- **Job:** ties the lower end of a spring strut to a fork, and sets the strut's length.
- **Datum:** centre of the fork's pin, measured along the strut.
- **Fork:** slot 14.4 mm wide; a sleeve of 11.94 mm runs through the eye. The ears reach 11.4 mm from the pin toward the strut.
- **Strut barrel:** its end lies 36.4 mm from the pin, with an M16 × 2 thread. A jam nut, 8 mm high, locks against it.
- **Inside the barrel:** a preload screw in the same thread can come back to 54.4 mm from the pin.
- **Motion:** less than a degree of swing at each weld; a few millimetres of length to adjust.
- **Load:** up to 1.2 kN of push along the strut.
- **Surroundings:** spatter and dripping water.
- **Number:** 300 a year.

Turning gives nearly the whole shape: a shank that ends in a 25 mm ball. Two milled flats then make a blade 14 mm thick, 0.4 mm less than the slot, and a 12 mm hole is reamed across it.

The flats run to 13 mm from the pin, so the full round starts 1.6 mm beyond the fork's ears. From there the body tapers to the 16 mm shank. Its thread begins at 22 mm; the jam nut sits between 28.4 and 36.4 mm, so there is room to adjust.

The shank ends at 53 mm. That puts 16.6 mm of thread in the barrel, about one diameter, and stays 1.4 mm short of the preload screw.

Steel C45 is ample: 1.2 kN on a 12 × 14 mm bore is 7 MPa. It is blackened.

CAD program (CadQuery, mm):

```python
"""Foot eye."""

from math import sqrt

import cadquery as cq

EYE_D = 25
EYE_T = 14
EYE_BORE = 12
FOOT_EYE_L = 53

LEAD = 0.4  # chamfer at the mouth

EYE_BLADE = 13
FOOT_EYE_SHANK = [(EYE_D / 2, EYE_BLADE + 1), (8, EYE_BLADE + 5), (8, FOOT_EYE_L - 1.5), (6.5, FOOT_EYE_L), (0, FOOT_EYE_L)]


def eye_blank(d, shank):
    """A turned shank along +Z that ends in a half ball about the origin."""
    r = d / 2
    return (
        cq.Workplane("XZ")
        .moveTo(0, -r)
        .threePointArc((r / sqrt(2), -r / sqrt(2)), (r, 0))
        .polyline(shank, includeCurrent=True)
        .close()
        .revolve(360, (0, 0, 0), (0, 1, 0))
    )


d = EYE_D
thickness = EYE_T
bore = EYE_BORE
blade = EYE_BLADE
shank = FOOT_EYE_SHANK

flats = (
    cq.Workplane("YZ")
    .pushPoints([((thickness + d) / 2, blade - 1.5 * d), (-(thickness + d) / 2, blade - 1.5 * d)])
    .rect(d, 3 * d)
    .extrude(d, both=True)
)

result = (
    eye_blank(d, shank)
    .cut(flats)
    .copyWorkplane(cq.Workplane("ZX", origin=(0, thickness / 2, 0)))
    .pushPoints([(0, 0)])
    .cskHole(bore, bore + 2 * LEAD, 90)
)
```
